Two links pull the tilting head of a glass manipulator; you're designing one. Its pins are 305 mm apart. At the head end it sits on a 16 mm journal and doesn't turn on it. At the other end it swings on a 20 mm pin, unlubricated.

At full downward tilt the straight line between the pins passes 73 mm from the head's tilt axis, 122 from the head pin. Where the link passes, the head's body reaches 72 from that axis, so the link has to go round it. Sideways it runs between a lug at 44.6 and a lever at 60 from the middle, with thrust faces of 1.5 on both sides. Each link pulls up to 16.4 kN in that position. Outdoor use, 300 a year.

A straight link would run into the head, so this one is an arc with a 62 mm bow. Where it passes the head its middle is about 132 mm from the tilt axis and its inner edge 109, which clears the body by about 35.

The bow costs strength, because the pull now bends the link. At 46 wide and 12 thick, 16,400 × 62 / 4,232 = 240 MPa, plus 30 from the pull itself. That is too near the yield of ordinary structural steel, so it is cut from 42CrMo4 plate bought quenched and tempered. Twelve millimetres is also what the side gap allows with the thrust faces and a little play.

The laser cuts the outline, and both seats are reamed: 16 for the journal, and 23 for a dry bush on the 20 mm pin. There is also a 12 mm hole near the head end.

CAD program (FreeCAD, mm):

```python
"""Tilt link."""

import math

import FreeCAD as App
import Part
from FreeCAD import Vector

LINK_L = 305
LINK_BOW = 62
LINK_W = 46
LINK_T = 12
LINK_BUSH = (20, 23, 11.5, 30, 1.5)


def holes(diameter, *places):
    return [
        Part.makeCylinder(diameter / 2, LINK_T + 2, Vector(x, y, -LINK_T / 2 - 1))
        for x, y in places
    ]


def make_tilt_link():
    """From plate that is bought quenched and tempered; its bow bears 270 MPa."""
    radius = ((LINK_L / 2) ** 2 + LINK_BOW**2) / (2 * LINK_BOW)
    half_angle = math.asin(LINK_L / 2 / radius)

    def bow(t, offset=0):
        """The point at the fraction t of the bow, offset outwards."""
        angle = half_angle * (2 * t - 1)
        r = radius + offset
        return (
            LINK_L / 2 + r * math.sin(angle),
            LINK_BOW - radius + r * math.cos(angle),
        )

    def point(x, y):
        return Vector(x, y, -LINK_T / 2)

    w = LINK_W / 2
    tip_x = w * math.cos(half_angle)
    tip_y = -w * math.sin(half_angle)
    outer_left, outer_mid, outer_right = [point(*bow(t, w)) for t in (0, 0.5, 1)]
    inner_left, inner_mid, inner_right = [point(*bow(t, -w)) for t in (0, 0.5, 1)]
    profile = Part.Wire([
        Part.Arc(outer_right, outer_mid, outer_left).toShape(),
        Part.Arc(outer_left, point(-tip_x, tip_y), inner_left).toShape(),
        Part.Arc(inner_left, inner_mid, inner_right).toShape(),
        Part.Arc(inner_right, point(LINK_L + tip_x, tip_y), outer_right).toShape(),
    ])
    link = Part.Face(profile).extrude(Vector(0, 0, LINK_T))
    return link.cut(
        holes(16, (0, 0))
        + holes(12, bow(0.1))
        + holes(LINK_BUSH[1], (LINK_L, 0))
    )


result = make_tilt_link()
Part.show(result)
```
